Front shell of a toy robot's head, 30,000 a year. It is what people see first, and it gets dropped. Datum: centre of its rear rim, x across, y up, z forward.

- Rear plate, 85.1 × 57.1 mm with 21.9 mm corners, fills the rim from z = 0 to 1.6; its 2.4 mm screw holes are at (±21, ±24.4)
- Display board, 74 × 40 mm, front face at z = 4.2, needs a seat
- Window and mask, 62 × 34 mm with 6 mm corners, stacked in front of the board up to z = 12, need guiding
- Grey frame, 69 × 41 mm, lies on the front face at z = 13.5; two 4.5 mm posts pass back from it to the board at (±33.6, 0)
- Decorative bands, 1.2 mm thick, run from the frame to the rim: 10.6 mm wide at both sides, 30 mm wide above and below. They should stand only 0.4 mm proud.

The rear plate sets the rim: with 2 mm walls the outside is 89.4 × 61.4 mm with 24 mm corners. I round the front edge by 10 mm, which suits a face and spreads a knock. ABS is tough and takes a polished cavity well.

The bands lie in grooves 0.8 mm deep, which gives the 0.4 mm step and leaves 1.2 mm of wall under them. That is why the general wall is 2 mm.

One feature serves the whole display stack. A collar about 1.3 mm thick runs back from the opening to z = 4.2. It guides window and mask, and the board bears on its end. Slots of about 6.2 × 5.2 mm in the front wall let the frame's posts through. They run into the opening and cut the collar through at both sides, where the posts would otherwise hit it.

Four 4.5 mm bosses reach back to the plate at z = 1.6, with 1.76 mm pilots for 2.2 mm thread-forming screws. Everything inside draws toward the rim, and the outside has 1.5 degrees of draft, so the tool needs no slides. The sides of the grooves would scuff on the cavity if they stood parallel to the draw, so they have 0.5 degrees each. A groove is 0.1 mm wider than its band at the rim and opens by another 0.24 mm toward the front.

CAD program (CadQuery, mm):

```python
"""Head shell."""

import math
import cadquery as cq

DRAFT = 0.7
WALL = 1.6
RIB = 1.3
PILOT = 1.76
BOSS = 4.5
HEAD = 89.4, 61.4, 24  # width, height, corner
HEAD_DEPTH = 13.5
HEAD_EDGE = 10
HEAD_WALL = 2
GROOVE = 0.8
GROOVE_DRAFT = 0.5  # a side; the grooves open toward the front, where the cavity draws off
BAND_WIDTH = 10.6
CLIP_WIDTH = 30
OPENING = 62.2, 34.2, 6
WINDOW_AT = 10.5
BEZEL_POSTS = [(-33.6, 0), (33.6, 0)]
HEAD_SCREWS = [(x, y) for x in (-21, 21) for y in (-24.4, 24.4)]
MATRIX = 20.2, 6
FACE_BOARD_AT = WINDOW_AT - MATRIX[1] - 0.3


def slope(height, degrees=DRAFT):
    return height * math.tan(math.radians(degrees))


def turned(*points):
    """A body of revolution about Z through (radius, z) points."""
    return cq.Workplane("XZ").polyline(points).close().revolve(360, (0, 0, 0), (0, 1, 0))


def cone(d, root, tip):
    """A drafted round, d across at z = root and narrower toward z = tip."""
    return turned((0, root), (d / 2, root), (d / 2 - slope(abs(tip - root)), tip), (0, tip))


def rounded(width, height, corner=0, grow=0.0):
    outline = cq.Sketch().rect(width + 2 * grow, height + 2 * grow)
    if corner:
        outline = outline.vertices().fillet(max(corner + grow, 0.5)).reset()
    return outline


def drafted(outline, root, tip, edge=0.0, degrees=DRAFT):
    """The outline at z = root, drawn in by the draft toward z = tip, where its edge is rounded."""
    body = cq.Workplane("XY").placeSketch(outline).extrude(abs(tip - root), taper=degrees)
    if edge > 0:
        body = body.faces(">Z").edges().fillet(edge)
    if tip < root:
        body = body.mirror("XY")
    return body.translate((0, 0, root))


def screw_boss(root, tip):
    return cone(BOSS + 2 * slope(abs(tip - root)), root, tip)


def at(points, body):
    """A copy of the body at each point."""
    return cq.Workplane("XY").pushPoints(points).eachpoint(lambda loc: body.val().moved(loc))


def head_form(grow=0.0):
    """The white shell's outside, grown by so much; it starts 1 behind the rim."""
    return drafted(rounded(*HEAD, grow), -1, HEAD_DEPTH + grow, HEAD_EDGE + grow, 1.5)


inner = HEAD_DEPTH - HEAD_WALL

band, clip = (
    drafted(
        rounded(width, height, 0, slope(2 * HEAD_DEPTH, GROOVE_DRAFT)),
        2 * HEAD_DEPTH,
        -HEAD_DEPTH,
        degrees=GROOVE_DRAFT,
    )
    for width, height in ((2 * HEAD[0], BAND_WIDTH + 0.1), (CLIP_WIDTH + 0.1, 2 * HEAD[1]))  # at the rim
)
grooves = band.union(clip).cut(head_form(-GROOVE))

inside = (
    drafted(rounded(*OPENING, RIB + 0.1), HEAD_DEPTH, FACE_BOARD_AT)  # collar round window and mask; the board bears on it
    .union(at(HEAD_SCREWS, screw_boss(HEAD_DEPTH, WALL)))
    .intersect(head_form(0.3 - HEAD_WALL))
)

shell = (
    head_form()
    .cut(head_form(-HEAD_WALL))
    .intersect(cq.Workplane("XY").box(2 * HEAD[0], 2 * HEAD[1], 2 * HEAD_DEPTH, centered=(True, True, False)))
    .union(inside)
    .cut(grooves)
    .cut(drafted(rounded(*OPENING, slope(HEAD_DEPTH)), 0, HEAD_DEPTH + 1))
    .cut(at(BEZEL_POSTS, drafted(rounded(BOSS + 2, BOSS + 1), 0, HEAD_DEPTH + 1)))
    .cut(at(HEAD_SCREWS, cone(PILOT, WALL, inner - 2)))
)

result = shell
```
